In a tiny servo this gear takes the drive from the motor, reduces it 3.75 : 1 and passes it on, running free at up to 4,500 rpm on a fixed 0.5 mm steel pin between a deck at z = 0 and a stop at z = 1.52. The motor's pinion (8 teeth, module 0.14, 25 degrees, profile shift 0.35, tip 1.46 mm) stands 2.66 mm away at 153 degrees and spans z = 0.4 to 1.65; the driven wheel (45 teeth, same module and angle, tip 6.48 mm) lies 3.85 mm away at 16 degrees, from z = 0.1 to 0.55, and above it on that axis a 2.8 mm pinion must be cleared. Stall puts 0.73 mN m on the motor's pinion, the teeth get a little grease, and 100,000 are wanted a year.

Eight teeth times 3.75 gives a 30-tooth wheel. Its tip diameter of 4.4 mm stays 0.25 mm clear of the neighbouring pinion. The driven wheel lies lowest, so the wheel goes on top and its own ten-tooth pinion hangs below.

At stall that pinion passes 0.73 x 3.75 / 0.70 = 3.9 N over only 0.45 mm of face, which calls for the glass-filled grade of nylon. Moulding makes both sets of teeth in one shot. The pinion keeps 0.31 mm of wall between its root and the bore.

The wheel is 0.75 mm thick and passes 0.15 mm above the driven wheel. A thrust hub stands 0.05 mm proud of the pinion, so the gear rubs on the deck at a small radius. Overall height is 1.45 mm, which leaves 0.07 mm of end play. The bore has 0.02 mm of play on the pin. The gate sits in a well 0.12 mm deep, so its scar stays below the top face.

The model, in build123d:

```python
"""First gear. Here z = 0 is the wheel's top face and the pinion hangs below; the hub's end, which runs on the deck, is at z = -1.45."""

import math
from build123d import *

def polar(radius, degrees, about=(0, 0)):
    return about[0] + radius * math.cos(math.radians(degrees)), about[1] + radius * math.sin(math.radians(degrees))


PLAY = 0.05
LEAD_IN = 0.15
MOTOR_CENTRES, SHORT_CENTRES, OUTPUT_CENTRES = 2.66, 3.85, 4.3
MOTOR_ANGLE, SHORT_ANGLE = 153, 196  # of the motor from the short pin, and of the short pin from the gear pin
STAGES = [
    (0.14, 25, 8, 30, 0.35, 1.46, 4.4, MOTOR_CENTRES, MOTOR_ANGLE),
    (0.14, 25, 10, 45, 0.3, 1.74, 6.48, SHORT_CENTRES, SHORT_ANGLE),
    (0.18, 25, 13, 34, 0.4, 2.8, 6.46, OUTPUT_CENTRES, 180),
    (0.2, 27.5, 13, 30, 0.25, 3.06, 6.26, OUTPUT_CENTRES, 0),
    (0.25, 27.5, 10, 24, 0.28, 3.08, 6.48, OUTPUT_CENTRES, 180),
]
TIP_CLEARANCE, BACKLASH = 0.04, 0.02
FLANK_SPARE = 0.1  # modules of involute below the lowest point of contact
RUN = 0.02
GAP = 0.15
HUB_RISE = 0.05
HUB_WALL = 0.2
GATE_RADIUS, GATE_WELL, GATE_SINK = 1.4, 0.8, 0.12  # each wheel's gate is sunk below its face
DECK_TOP = 10.9
PAD = 0.1
FIRST_FACE = 0.75
SECOND_FACE = 0.45
WEB_D = 5.4
SECOND_Z = DECK_TOP + PAD
THIRD_Z = SECOND_Z + SECOND_FACE + GAP
FIRST_TOP = THIRD_Z + FIRST_FACE
SHORT_PIN_D = 0.5
HANG = (Align.CENTER, Align.CENTER, Align.MAX)


def involute(angle):
    return math.tan(angle) - angle


def gear_outline(module, alpha, teeth, shift, root, foot, tip, turn):
    """Involute teeth, each flank as one arc from foot to tip, with a full round root; the first tooth points along turn."""
    pitch = module * teeth / 2
    base = pitch * math.cos(alpha)
    thickness = module * (math.pi / 2 + 2 * shift * math.tan(alpha)) - BACKLASH / 2

    def half(radius):
        return math.degrees(thickness / (2 * pitch) + involute(alpha) - involute(math.acos(base / radius)))

    with BuildLine() as tooth:
        flank = ThreePointArc(*[polar(r, half(r)) for r in (foot, (foot + tip) / 2, tip)])
        normal, gap = (flank % 0).rotate(Axis.Z, 90), Vector(polar(1, 180 / teeth))
        rounding = (root * normal.dot(gap) - normal.dot(flank @ 0)) / (1 - normal.dot(gap))
        stem = Line(flank @ 0, gap * (root + rounding) - normal * rounding)
        mirror(about=Plane.XZ)
        Line(flank @ 1, polar(tip, -half(tip)))
        ThreePointArc(stem @ 1, gap * root, Vector((stem @ 1).X, -(stem @ 1).Y).rotate(Axis.Z, 360 / teeth))
    with BuildSketch() as outline:
        make_face([edge.rotate(Axis.Z, turn + 360 * k / teeth) for k in range(teeth) for edge in tooth.edges()])
    return outline.sketch


def stage_outline(stage, wheel):
    """The pinion or the wheel of a stage. Root and foot follow from the other's tip, and the wheel's shift from the centres; a tooth of the pinion faces a gap."""
    module, angle, *counts, shift, pinion_tip, wheel_tip, centres, way = STAGES[stage]
    alpha, tips = math.radians(angle), (pinion_tip / 2, wheel_tip / 2)
    bases = [module * teeth / 2 * math.cos(alpha) for teeth in counts]
    working = math.acos(sum(bases) / centres)
    if wheel:
        shift = (involute(working) - involute(alpha)) * sum(counts) / (2 * math.tan(alpha)) - shift
    own, other = (1, 0) if wheel else (0, 1)
    roll = centres * math.sin(working) - math.sqrt(tips[other] ** 2 - bases[other] ** 2) - FLANK_SPARE * module
    turn = way + (180 / counts[own] if wheel else 180)
    return gear_outline(module, alpha, counts[own], shift, centres - tips[other] - TIP_CLEARANCE, math.hypot(bases[own], roll), tips[own], turn)


def bore(d, z_mouth, z_end, lead_in=LEAD_IN):
    """A round hole along z with a lead-in at its mouth, as a solid to subtract."""
    way = math.copysign(lead_in, z_end - z_mouth)
    with BuildPart() as hole:
        with BuildSketch(Plane.XZ):
            Polygon((0, z_mouth), (d / 2 + lead_in, z_mouth), (d / 2, z_mouth + way), (d / 2, z_end), (0, z_end), align=None)
        revolve(axis=Axis.Z)
    return hole.part


def gate_well(z=0, way=1):
    with BuildPart() as well:
        with Locations((GATE_RADIUS, 0, z)):
            add(bore(GATE_WELL - GATE_SINK, 0, way * GATE_SINK, GATE_SINK / 2))
    return well.part


stage = 0
face = FIRST_FACE
height = FIRST_TOP - DECK_TOP
axle = SHORT_PIN_D
way = -1
drop = 0

along = (0, 0, way)
with BuildPart() as gear:
    extrude(stage_outline(stage, wheel=True), amount=face, dir=along)
    extrude(stage_outline(stage + 1, wheel=False), amount=height - HUB_RISE, dir=along)
    with BuildSketch():
        Circle(axle / 2 + HUB_WALL)
    extrude(amount=height, dir=along)
    if drop:
        Cylinder(WEB_D / 2, drop, align=HANG)
    add(bore(axle + RUN, -drop, way * height, PLAY), mode=Mode.SUBTRACT)
    add(gate_well(-drop, way), mode=Mode.SUBTRACT)

result = gear.part
```
